- Closes the top and both ends of a chiller's coolant tank and carries the tank: about 60 N when full.
- Datum: x from mid-width, y from the tank's front face, z from the supports.
- Supports: six 9 mm bosses of a plastic tray, drilled for M4, at x ±117 and y 14, 99 and 147. The tray's rims stand at x ±135.
- The tank's lower half is a trough of 1 mm stainless 304, 200 mm wide, from y 0 to 155. Its floor's underside is at z 4 and its upper edges are at z 137.
- Through the top, as (x, y): filler neck, 48 mm pilot, (0, 124); level switch boss, 26 mm, (18, 65); return nipple, 12 mm, (-86, 84); probe boss, 12 mm, (-22, 59); coil tubes, 8 mm, (62, 9.5) and (-70, 9.5).
- Vented; water-glycol at -10 to 25 °C, up to z 129.
- 2,000 a year.

One strip of 1 mm stainless 304 forms top, end walls and feet. It is laser-cut and has four parallel bends, so the tank needs no separate brackets and no drawing tool. The steel matches the trough for TIG welding and is passivated afterwards.

The end walls stand 200 mm apart inside and take the trough between them. The strip is 161 mm wide against the trough's 155 mm. The 3 mm left over at front and rear gives an open corner that the torch reaches from outside.

The feet turn outward to x ±125, so the screws at ±117 can be driven from above. On average each boss carries 10 N, 16 mm from the end wall. If only a strip as wide as the boss bent, it would see 10 x 16 / (9 x 1² / 6) = 107 MPa, about half of yield.

The hood's fittings all enter through its flat top, above the highest liquid. Their holes have 0.1 mm of play and so locate them for welding.

The model, in build123d:

```python
"""Tank hood. Top, ends and feet of the tank, drawn where it stands in the chiller:
the tank's front face is at y 211 and the supports are at z 274."""

from collections import namedtuple
from math import radians, tan
from build123d import *

X, Y, Z = Vector(1, 0, 0), Vector(0, 1, 0), Vector(0, 0, 1)
SIDES = (-1, 1)
ON_BASE = (Align.CENTER, Align.CENTER, Align.MIN)
DEPTH = 380
BOTTOM = 40
THIN, THICK = 1, 1.5                          # sheet; every inside radius is one thickness
LID_EDGE, SIDE_TOP = 455, 454
POST = {-1: -119, 1: 91}                      # inner edges of the front posts
FRONT_GAP = 0.5
CHEEK = {s: POST[s] - s * FRONT_GAP for s in SIDES}
CHEEK_BACK = 50
CHEEK_SCREW = {s: CHEEK[s] + s * 10.5 for s in SIDES}
BASE_Z = BOTTOM + THIN
BASE_TOP = BASE_Z + THICK
DECK_TOP = 265
REAR_OUT = DEPTH - THIN
REAR_IN = REAR_OUT - THICK
FOOT_X = 115
FOOT_Y = 27
FRONT_X = (CHEEK[1] + CHEEK[-1]) / 2
WALL_Y = 99
WALL_FEET = [(s * 104, 110) for s in SIDES]
PORT_X = {"Outlet": -50, "Return": -86}
PORT_Z = 473
TRAY_BOSS = 9
BOSS_TOP = DECK_TOP + TRAY_BOSS
TANK_HALF = 100
TANK_FRONT = 211
TANK_BACK = 366
TANK_TOP = 412
TANK_LIP = 3
TANK_Y = (TANK_FRONT + TANK_BACK) / 2
NECK_Y = 335
NECK_D = 50
NIPPLE_D = 14
SHOULDER = 1
RETURN_AT = (PORT_X["Return"], 295)
PROBE_AT = (-22, 270)
LEVEL_AT = (18, 276)
LEVEL_BOSS_D = 28
PUMP_X = -20
PUMP_Y = 151
PUMP_FEET = [(x, y) for x in (-60, -32) for y in (-33, 33)]
COMP_Y = 135
COMP_FEET = [(x, y) for x in (-82.5, 82.5) for y in (-51, 51)]
MOUNT_H = 14
TUBE_D = 8
CONDENSER_Z = 156
PLATE_X = 100
SHROUD_Y = 296
FAN_DEPTH = 60
FAN_HOLES = 152.5
GUARD = 2
COIL_R = 68
FEED_AT, RISER_AT = ((x, TANK_Y - COIL_R) for x in (62, -70))
DRIER_X = 114
CLIP_Y = 218
CLIP_FOOT = 19
GAS_VALVE_AT = Vector(75, WALL_Y + 16, 355)
GAS_VALVE_FEET = [Vector(s * 22, WALL_Y - GAS_VALVE_AT.Y, 30) for s in SIDES]
Fixing = namedtuple("Fixing", "size through into head grip sheet at")
NUT_HOLE, CLEARANCE, WASHER = {3: 4.2, 4: 5.4, 6: 8.7}, {3: 3.4, 4: 4.5, 6: 6.6}, 1.6
HANDED = {-1: "Left", 1: "Right"}
FIXINGS = [Fixing(size, through, into, head, grip, sheet, at) for size, through, into, head, grip, sheet, points in [
    *[row for s, hand in HANDED.items() for row in [
        (4, ["Base"], f"{hand} end plate", -Z, THICK, THIN, [(s * 90, y, BASE_TOP) for y in (310, 362)]),
        (4, ["Shroud"], f"{hand} end plate", s * X, THIN, THIN, [(s * (PLATE_X + THIN), SHROUD_Y + 12, z) for z in (95, 217)]),
        (4, ["Base"], f"{hand} cheek", -Z, THICK, THIN, [(CHEEK_SCREW[s], CHEEK_BACK + 10, BASE_TOP)]),
        (4, [f"{hand} cheek"], "Deck", -Y, THIN, THICK, [(CHEEK_SCREW[s], CHEEK_BACK, DECK_TOP - 12)]),
        (4, [f"{hand} cheek"], "Board carrier", -Y, THIN, THIN, [(CHEEK_SCREW[s], CHEEK_BACK, z) for z in (425, 443)]),
        (4, ["Tank hood", "Drip tray", "Deck"], f"{hand} end plate", Z, THIN + TRAY_BOSS + THICK, THIN, [(s * 117, y, DECK_TOP - THICK) for y in (310, 358)]),
        (3, [f"{hand} side"], "Base", -Z, THIN, THICK, [(s * 128, y, BASE_Z) for y in (110, 280)]),
        (3, [f"{hand} side"], "Rear panel", Y, THIN, THICK, [(s * 132.5, REAR_OUT, z) for z in (86, 404)]),
        (3, [f"{hand} side"], "Board carrier", Z, THIN, THIN, [(s * 129, CHEEK_BACK + 10, SIDE_TOP - THIN)])]],
    (4, ["Tank hood", "Drip tray"], "Deck", Z, THIN + TRAY_BOSS, THICK, [(s * 117, 225, DECK_TOP) for s in SIDES]),
    (4, ["Pump", "Drip tray"], "Deck", Z, 3 + TRAY_BOSS, THICK, [(PUMP_X + x, PUMP_Y + y, DECK_TOP) for x, y in PUMP_FEET]),
    (4, ["Board carrier", "Drip tray"], "Deck", Z, THIN + TRAY_BOSS, THICK, [(*at, DECK_TOP) for at in WALL_FEET]),
    (4, ["Gas valve"], "Board carrier", Y, THICK, THIN, [tuple(GAS_VALVE_AT + at) for at in GAS_VALVE_FEET]),
    (4, ["Drier clip"], "Base", Z, 2, THICK, [(DRIER_X - CLIP_FOOT, CLIP_Y, BASE_TOP)]),
    (4, ["Right cheek"], "Gauge bracket", Y, THIN, THIN, [(CHEEK_SCREW[1], CHEEK_BACK - THIN, z) for z in (320, 350)]),
    (4, ["Rear panel"], "Base", Y, THICK, THICK, [(s * 119, REAR_IN, BASE_Z + 11) for s in SIDES]),
    (3, ["Lid"], "Rear panel", Y, THIN, THICK, [(s * 116, REAR_OUT, PORT_Z) for s in SIDES]),
    (3, ["Control panel"], "Lid", -Z, THIN, THIN, [(FRONT_X + s * 70, 13, LID_EDGE) for s in SIDES]),
    (4, ["Fan guard", "Fan"], "Shroud", -Y, GUARD + FAN_DEPTH, THIN,
     [(a * FAN_HOLES / 2, SHROUD_Y, CONDENSER_Z + b * FAN_HOLES / 2) for a in SIDES for b in SIDES]),
    (6, ["Leg"], "Base", -Z, 3 + WASHER, THICK, [(s * FOOT_X, FOOT_Y, BASE_Z) for s in SIDES]),
    (6, ["Compressor"], "Base", Z, MOUNT_H + 8 + WASHER, THICK, [(x, COMP_Y + y, BASE_TOP) for x, y in COMP_FEET])] for at in points]


def facing(at, way):
    """A place whose z points along way."""
    return Plane(Vector(at), z_dir=way).location


def rod(at, way, d, length, mode=Mode.ADD):
    with Locations(facing(at, way)):
        Cylinder(d / 2, length, align=ON_BASE, mode=mode)


def pierce(at, way, d, reach=4):
    """A hole through the sheet that lies at this point."""
    rod(Vector(at) - way * reach, way, d, 2 * reach, Mode.SUBTRACT)


def fixing_holes(name):
    for f in FIXINGS:
        if name == f.into or name in f.through:
            pierce(f.at, f.head, (NUT_HOLE if name == f.into else CLEARANCE)[f.size], f.grip + 3)


def bent_line(points, radii):
    """Straight runs with a tangent arc at each corner."""
    here = points[0]
    for a, corner, b, radius in zip(points, points[1:], points[2:], radii):
        before, after = (corner - a).normalized(), (b - corner).normalized()
        setback = radius * tan(radians(before.get_angle(after)) / 2)
        if (corner - before * setback - here).length > 1e-6:
            Line(here, corner - before * setback)
        here = corner + after * setback
        TangentArc(corner - before * setback, here, tangent=before)
    Line(here, points[-1])


def fold(plane, middle, start, end, t=THIN):
    """Folded sheet from the middle line of its section, between two stations along the axis normal to the plane."""
    points, axis = [Vector(p) for p in middle], Vector(*[abs(v) for v in plane.z_dir])
    ways = [(b - a).normalized() for a, b in zip(points, points[1:])]
    mitres = [Z.cross(a + b) * (t / 2 / (1 + a.dot(b))) for a, b in zip(ways[:1] + ways, ways + ways[-1:])]
    turns = [1 if a.cross(b).Z > 0 else -1 for a, b in zip(ways, ways[1:])]
    with BuildSketch(plane.offset(start * axis.dot(plane.z_dir))) as section:
        with BuildLine():
            for s in SIDES:
                bent_line([p + m * s for p, m in zip(points, mitres)], [t if turn == s else 2 * t for turn in turns])
            for i in (0, -1):
                Line(points[i] - mitres[i], points[i] + mitres[i])
        make_face()
    extrude(section.sketch, amount=end - start, dir=axis)


TOP_HOLES = [((0, NECK_Y), NECK_D), (RETURN_AT, NIPPLE_D), (PROBE_AT, NIPPLE_D), (LEVEL_AT, LEVEL_BOSS_D)]

x, z, foot = TANK_HALF + THIN / 2, TANK_TOP - THIN / 2, BOSS_TOP + THIN / 2
with BuildPart() as hood:
    fold(Plane.XZ, [(-125, foot), (-x, foot), (-x, z), (x, z), (x, foot), (125, foot)], TANK_FRONT - TANK_LIP, TANK_BACK + TANK_LIP)
    for at, d in [(at, d - 2 * SHOULDER) for at, d in TOP_HOLES] + [(FEED_AT, TUBE_D), (RISER_AT, TUBE_D)]:
        pierce((*at, z), Z, d + 0.1)
    fixing_holes("Tank hood")

result = hood.part
```
